- A filler plate for the trim stacks of an underwater drone. It takes the place of a steel weight that isn't needed. A swap should change the weight in water by about 15 g and nothing else.
- Steel weights: about 17 g each, 1.9 mm thick.
- Two stacks of seven plates lie end to end in one pocket, 13.3 mm high in all. Each has an M3 screw, 41 mm from the pocket's middle.
- Room at the pocket's floor: an ellipse of 116 x 28 mm. At the top of the stacks the cover narrows it to about 115 x 27 mm. Each stack has one half.
- The screw clamps the stack, so the plate carries only pressure.
- 14,000 a year, in fresh and sea water, handled with wet fingers.

If only the weight is to change, the blank must displace as much water as the steel plate. That fixes its thickness at 1.9 mm and asks for a light material. ABS sheet gives about 2.2 g against 17 g, so a swap is worth 15 g.

The plate is flat and its thickness comes from the sheet, so a steel-rule die cuts it in one stroke. A mould would add nothing.

The outline follows half of the ellipse in straight steps: 26.4 mm wide near the pocket's middle, then 24.8, 18.8 and 7.2 mm at the tip, 55 mm out. That fills the room and still just clears the narrower cover. The plates start 0.25 mm from the middle, so the two stacks don't touch. The hole is 3.4 mm for the M3 screw, and the corners are rounded to 1.5 mm for the fingers.

CAD program (FreeCAD, mm):

```python
"""Trim blank."""

import FreeCAD as App
import Part
from FreeCAD import Vector

TRIM_X, TRIM_SCREWS = 181, (140, 222)
PLATE, PLATE_T, PLATE_CORNER, PLATE_HOLE = [(0.25, 13.2), (20, 12.4), (40, 9.4), (55, 3.6)], 1.9, 1.5, 3.4  # half of the outline
PLATE_OUTLINE, PLATE_HOLE_X = [*((x, -y) for x, y in PLATE), *PLATE[::-1]], TRIM_SCREWS[1] - TRIM_X

points = [Vector(x, y, 0) for x, y in PLATE_OUTLINE]
plan = Part.Face(Part.makePolygon(points + points[:1]))
body = plan.extrude(Vector(0, 0, PLATE_T))
corners = [e for e in body.Edges if e.BoundBox.ZLength > PLATE_T / 2]
body = body.makeFillet(PLATE_CORNER, corners)
body = body.cut(Part.makeCylinder(PLATE_HOLE / 2, PLATE_T + 2, Vector(PLATE_HOLE_X, 0, -1)))

result = body
Part.show(result)
```
